Please design the upright plate that carries an air motor on a machine's deck. Datum: the motor's axis, at the plate's motor face. The motor has a 340 mm round flange with a 130 mm pilot standing 8 mm proud, and four M12 threads, 24 mm deep, on a 290 mm circle, the first level with the axis. It weighs 70 kg; take that weight as acting 180 mm behind the face. Peak torque is 75 N m. Below, the plate is welded to a base plate 300 mm wide, whose top lies 198 mm under the axis. On the other face a 184 mm square housing is welded on centrally; it carries the pump, whose shaft must line up with the motor's. One per machine, 40 a year.

Alignment decides this plate more than strength. The motor's weight gives 70 × 9.81 × 0.18 = 124 N m, only about 7 MPa across a foot 260 mm wide and 20 mm thick. I keep the 20 mm so that welding the housing and base to it pulls it little, and so that an M12 × 40 bolt still has 20 mm in the motor's thread.

The outline is the motor's own 340 mm circle, run down in straight tangents to the foot. The foot stops 20 mm short of the base plate at each end, which leaves a ledge for the weld.

It is cut from S355 plate. The pilot hole is cut 2 mm small and milled to 130.05 after welding, when the plate has finished moving. The four 13.5 mm bolt holes are drilled then too. The motor face must be skimmed in the same setting, over a 350 mm circle, because it sets the angle of the motor's shaft. The 5 mm beyond the motor's flange keeps it off the step that the cut leaves above the foot. The pump's seat on the housing is milled first and the plate is set up from it, so that the two shafts line up. Up to 1 mm comes off the face, which leaves at least 19 mm of plate there and puts the bolt at most 21 mm into the 24 mm thread.

The model, in build123d:

```python
"""Bell flange."""

from math import acos, atan2, cos, degrees, dist, radians, sin
from build123d import *

DECK_TOP = 400
MOTOR_Z = 610
MOTOR_FLANGE, MOTOR_PCD, MOTOR_PILOT = 340, 290, 130
BELL_FLANGE_T = 20
BELL_BASE = (170, 300, 12)


def polar(r, angle, centre=(0, 0)):
    return (centre[0] + r * cos(radians(angle)), centre[1] + r * sin(radians(angle)))


CLEARANCE = {6: 6.6, 8: 9, 10: 11, 12: 13.5, 16: 17.5}


def wrapped(*corners):
    """A face whose outline runs anticlockwise through corners (x, y) and round circles (x, y, r); a negative r is hollow."""
    circles = [(*c, 0)[:3] for c in corners]
    normals = [degrees(atan2(b[1] - a[1], b[0] - a[0]) - acos((a[2] - b[2]) / dist(a[:2], b[:2]))) for a,
               b in zip(circles, circles[1:] + circles[:1])]
    edges = []
    for k, (x, y, r) in enumerate(circles):
        come, go, after = normals[k - 1], normals[k], circles[(k + 1) % len(circles)]
        if r:
            sweep_angle = (go - come) % 360 if r > 0 else -((come - go) % 360)
            edges.append(Edge.make_three_point_arc(*(polar(r, come + sweep_angle * f, (x, y)) for f in (0, 0.5, 1))))
        edges.append(Edge.make_line(polar(r, go, (x, y)), polar(after[2], go, after[:2])))
    return Face(Wire(edges))


def holes(d, places):
    with Locations(*places):
        Circle(d / 2, mode=Mode.SUBTRACT)


def ring_of(pcd, count, first=0):
    return [polar(pcd / 2, first + 360 * k / count) for k in range(count)]


foot = DECK_TOP + BELL_BASE[2] - MOTOR_Z
with BuildPart() as flange:
    with BuildSketch():
        add(wrapped((0, 0, MOTOR_FLANGE / 2), (20 - BELL_BASE[1] / 2, foot), (BELL_BASE[1] / 2 - 20, foot)))
        holes(MOTOR_PILOT + 0.05, [(0, 0)])
        holes(CLEARANCE[12], ring_of(MOTOR_PCD, 4))
    extrude(amount=BELL_FLANGE_T)

result = flange.part
```
